- Job: carries one motor of a 7-inch quadcopter and passes its thrust to the body.
- Datum: rotor axis at x = 0, y = 0; +x points outward, z up.
- Motor on top: four M3 screws from below on a 16 to 19 mm circle. Its shaft end and clip, 7 mm across, reach 2.5 mm below its base.
- Body: two flat 2.5 mm plates clamp the root from above and below. M3 screws come from below at x = -128 (through to the upper plate) and x = -146 (M3 x 6, must find its thread in this part, nothing proud on top).
- Neighbouring arms meet it on two upright planes through (-157.4, -4.4), at -34.5° and +55.5° to x. A 6 x 9 mm key is centred there, its 6 mm side along the -34.5° plane.
- Load: 19 N upward at the rotor axis; 2 mm rise wanted.
- Motor leads are taped along it. Outdoor use.
- Mass 20 g at most; cost 2 euros at most, and cost outranks stiffness.
- 10,000 a year.

Bending at the x = -128 screw sets the section. The moment is 19 × 128 = 2,430 N·mm. At 5.5 mm thick and 13.4 mm net width the stress is 36 MPa, which phenolic laminate carries. Carbon sheet would be far stiffer but breaks the cost limit. At 8 GPa the tip rises about 10 mm, so the 2 mm wish is missed.

The arm is milled from sheet. It narrows to about 9 mm towards the motor, where the moment is small. Four 3.2 mm wide slots cover both bolt circles, and a recess 7.5 mm across and 3 mm deep clears the shaft end while leaving a 2.5 mm floor.

At x = -146 a pocket 6 mm across and 3.5 mm deep sinks a press nut below the top face. The 2 mm left under it holds the nut's shank in a 4.25 mm seat. The root follows the two planes with 0.025 mm taken off each and is notched for the key. Outline edges are chamfered 0.3 mm for the leads. The nose has a 5.5 mm hole.

The model, in FreeCAD:

```python
"""Right-hand arm. Front right and rear left."""

import math
import FreeCAD as App
import Part
from FreeCAD import Vector

ARM_T = 5.5  # a kit's four arms and its key come from one sheet, so that they clamp evenly
LEAD_IN = 0.3
ROOT_PLAY = 0.05  # between arm roots and across the key; an arm closes its share in 0.035, within its screw holes' play
M3_HOLE = 3.2
M3_CLOSE_HOLE = 3.1  # in the arms
NUT_SEAT_D = 4.25  # the nut asks for a sharp-edged hole of 4.22 to 4.30
DIAGONAL = 315
DIAGONAL_ANGLE = 36.1  # from +x
ARM_ANGLE = 34.5  # from +x
MOTOR = App.Rotation(Vector(0, 0, 1), DIAGONAL_ANGLE).multVec(Vector(DIAGONAL / 2, 0, 0))
MOTOR_CIRCLES = (16, 19)  # M3 bolt circles of 22xx to 28xx motors
MOTOR_SLOT_W = M3_HOLE
RECESS_D = 7.5
RECESS_DEPTH = 3
TIP_HOLE_X, TIP_HOLE_D = 12, 5.5
NOSE_R = 6.5
OUTER_SCREW_X, INNER_SCREW_X = -128, -146
ROOT_W = 16.5
ARM_FLANK = [(7.5, 10.5, 4), (1, 9.3, 14), (-7.3, 11.8, 4), (-17.5, 4.4, 24), (-113, 6.2, 60), (-127, ROOT_W / 2, 20)]
ROOT_R = 0.5
NUT_POCKET_D, NUT_POCKET_DEPTH = 6, 3.5  # the inner nut lies sunk in the root
KEY_W, KEY_L, KEY_R = 6, 9, 1.5  # centre key between the four roots


def turned(vector, angle):
    return App.Rotation(Vector(0, 0, 1), angle).multVec(vector)


def to_arm(x, y):
    """Where a point of the craft lies on the front right arm."""
    point = turned(Vector(x, y, 0) - MOTOR, -ARM_ANGLE)
    return point.x, point.y


def lobe(before, centre, radius, after):
    """The corner between two others whose rounding is the given circle."""
    centre = Vector(*centre)
    a, b = Vector(*before[:2]) - centre, Vector(*after[:2]) - centre
    way = -math.copysign(1, a.cross(b).z)
    n = turned(a, way * math.degrees(math.acos(radius / a.Length))).normalize()
    m = turned(b, -way * math.degrees(math.acos(radius / b.Length))).normalize()
    corner = centre + (n + m) * (radius / (1 + n.dot(m)))
    return corner.x, corner.y, radius


def rounded(corners):
    """A face from a list of corners, each with its radius."""
    points = [Vector(x, y, 0) for x, y, r in corners]
    arcs = []
    for i, point in enumerate(points):
        radius = corners[i][2]
        u = (points[i - 1] - point).normalize()
        v = (points[(i + 1) % len(points)] - point).normalize()
        half = u.getAngle(v) / 2
        reach = radius / math.tan(half)
        middle = point + (u + v).normalize() * (radius / math.sin(half) - radius)
        arcs.append((point + u * reach, middle, point + v * reach))
    edges = []
    for i, arc in enumerate(arcs):
        edges.append(Part.Arc(*arc).toShape())
        edges.append(Part.LineSegment(arc[2], arcs[(i + 1) % len(arcs)][0]).toShape())
    return Part.Face(Part.Wire(edges))


def arm_outline():
    # The root ends on the craft's two centre planes, against its neighbours, and is notched for the key
    gap, slope = ROOT_PLAY / 2, math.radians(ARM_ANGLE)
    crossing = MOTOR.y - MOTOR.x * math.tan(slope)
    side = ROOT_W / 2 / math.cos(slope)
    notch_x, notch_y = KEY_W / 2 + gap, KEY_L / 2 + gap
    root = [
        (gap, crossing + side + gap * math.tan(slope), ROOT_R),
        (gap, notch_y, ROOT_R),
        (notch_x, notch_y, KEY_R + gap),
        (notch_x, gap, ROOT_R),
        ((side - crossing + gap) / math.tan(slope), gap, ROOT_R),
    ]
    other_flank = [(x, -y, r) for x, y, r in reversed(ARM_FLANK)]
    nose = lobe(other_flank[-1], (TIP_HOLE_X, 0), NOSE_R, ARM_FLANK[0])
    return [nose, *ARM_FLANK, *[(*to_arm(x, y), r) for x, y, r in root], *other_flank]


def motor_slots():
    small, large = MOTOR_CIRCLES
    near, far, r = small / 2, large / 2, MOTOR_SLOT_W / 2
    outline = Part.Wire([
        Part.LineSegment(Vector(near, -r, 0), Vector(far, -r, 0)).toShape(),
        Part.Arc(Vector(far, -r, 0), Vector(far + r, 0, 0), Vector(far, r, 0)).toShape(),
        Part.LineSegment(Vector(far, r, 0), Vector(near, r, 0)).toShape(),
        Part.Arc(Vector(near, r, 0), Vector(near - r, 0, 0), Vector(near, -r, 0)).toShape(),
    ])
    slot = Part.Face(outline).extrude(UP * ARM_T)
    return [slot.rotated(Vector(0, 0, 0), UP, angle) for angle in (45, 135, 225, 315)]


UP = Vector(0, 0, 1)
DOWN = Vector(0, 0, -1)


def led_in_hole(position, direction, d, depth=ARM_T):
    hole = Part.makeCylinder(d / 2, depth, position, direction)
    return hole.fuse(Part.makeCone(d / 2 + LEAD_IN, d / 2, LEAD_IN, position, direction))


arm = rounded(arm_outline()).extrude(UP * ARM_T)
arm = arm.makeChamfer(LEAD_IN, [e for e in arm.Edges if e.BoundBox.ZLength < ARM_T / 2])
for slot in motor_slots():
    arm = arm.cut(slot)
arm = arm.cut(Part.makeCylinder(RECESS_D / 2, RECESS_DEPTH, Vector(0, 0, ARM_T), DOWN))
arm = arm.cut(Part.makeCylinder(TIP_HOLE_D / 2, ARM_T, Vector(TIP_HOLE_X, 0, 0)))
arm = arm.cut(led_in_hole(Vector(OUTER_SCREW_X, 0, 0), UP, M3_CLOSE_HOLE))
arm = arm.cut(led_in_hole(Vector(INNER_SCREW_X, 0, ARM_T), DOWN, NUT_POCKET_D, NUT_POCKET_DEPTH))
arm = arm.cut(Part.makeCylinder(NUT_SEAT_D / 2, ARM_T, Vector(INNER_SCREW_X, 0, 0)))

result = arm
Part.show(result)
```
